A turning water lance plugs into a hollow spindle, and this part holds it there against 150 bar, or 225 bar on test. The spindle's nose has an M24 × 1.5 outside thread, 15 mm long, ending 5 mm before the front plate. The lance's foot has a head 22.2 mm across, whose shoulder stands 25.5 mm before that plate, and behind it a neck of 19 mm, 12.5 long, welded to a 20 mm tube. Below the lance a 10 mm shaft end stands upright, 27 to 37 mm before the plate; its top is 20 mm under the lance's axis. The foot seals in a 14 mm bore, so water pushes it out with 2.3 kN, or 3.5 on test; the jet adds 5 N·m of bending. Flats elsewhere carry the torque. It must come off with a spanner in a dirty pipe yard, and must not rub on the plate. 12 a year.

I make this a union nut, turned on the bar from 316 like the wet parts round it. Stainless on stainless can seize, so the thread goes on greased.

The nut is 27 mm long and stops 3 mm short of the plate. Its thread covers all 15 mm of the spindle's. A lip 4.5 mm thick, bored to 19.3, bears on the head's shoulder. The ring between 19.3 and 22.2 mm has 94 mm², so 3.5 kN presses with 37 MPa; shear through the lip is 11 MPa. The bore past the thread is 22.5, which just takes the head.

Since neither the head nor the tube passes the lip, the nut must be on the neck before the lance is welded.

The outside is 32 mm round. Six flats of 30 mm across cover the front 12 mm, away from the plate, where a spanner reaches them. They leave 3 mm of wall over the thread. The shaft end below leaves only 9 mm of their length free for a jaw under the nut, and common 30 mm spanners are thicker. Even a flat spanner 6 mm thick has room for only the first two of the thread's ten turns, as the nut moves 1.5 mm toward the shaft end with each, and grit can stop a hand on the rest. So as drawn the nut misses the need to come off with a spanner. The flats must run its whole 27 mm, still with 3 mm of wall. That leaves 24 mm free under the nut: a common spanner 12 mm thick then has room for eight turns, and the 6 mm one for all ten.

The model, in FreeCAD:

```python
"""Hub collar."""

import math
import FreeCAD as App
import Part
from FreeCAD import Vector


def sin(angle):
    return math.sin(math.radians(angle))


def cos(angle):
    return math.cos(math.radians(angle))


def ring(radius, count, start=0.0):
    return [(radius * cos(start + 360 * k / count), radius * sin(start + 360 * k / count)) for k in range(count)]


FINE = 1.5  # pitch of the fine threads, M12 to M24
LEAD_IN = 0.5
COLLAR_D = 32
COLLAR_FLATS = 30
COLLAR_FLATS_L = 12
COLLAR_L = 27
COLLAR_LIP = 4.5
COLLAR_THREAD = 24
NECK_D = 19
Z = Vector(0, 0, 1)


def hexagon(flats, start, end):
    points = [Vector(x, y, start) for x, y in ring(flats / 2 / cos(30), 6)]
    return Part.Face(Part.makePolygon([*points, points[0]])).extrude(Z * (end - start))


def turned(profile):
    """Revolves (radius, z) points about the Z axis."""
    points = [Vector(r, 0, z) for r, z in profile]
    return Part.Face(Part.makePolygon([*points, points[0]])).revolve(Vector(0, 0, 0), Z, 360)


def make_hub_collar():
    """The union nut: it draws the lance's foot into the spindle, and carries no torque. z = 0 is its end 3 mm before the plate; z runs away from the plate."""
    floor = COLLAR_L - COLLAR_LIP
    bore = (NECK_D + 0.3) / 2
    radius = COLLAR_D / 2
    collar = turned([
        (bore, 0),
        (radius - LEAD_IN, 0),
        (radius, LEAD_IN),
        (radius, COLLAR_L - 1),
        (radius - 1, COLLAR_L),
        (bore, COLLAR_L),
    ])
    collar = collar.cut(Part.makeCylinder((COLLAR_THREAD - FINE) / 2, floor))

    flats_z = COLLAR_L - COLLAR_FLATS_L
    around = Part.makeCylinder(COLLAR_D, COLLAR_FLATS_L, Vector(0, 0, flats_z))
    collar = collar.cut(around.cut(hexagon(COLLAR_FLATS, flats_z, COLLAR_L)))

    collar = collar.cut(Part.makeCylinder(COLLAR_THREAD / 2, floor - 2 * FINE))
    return collar.removeSplitter()


result = make_hub_collar()
Part.show(result)
```
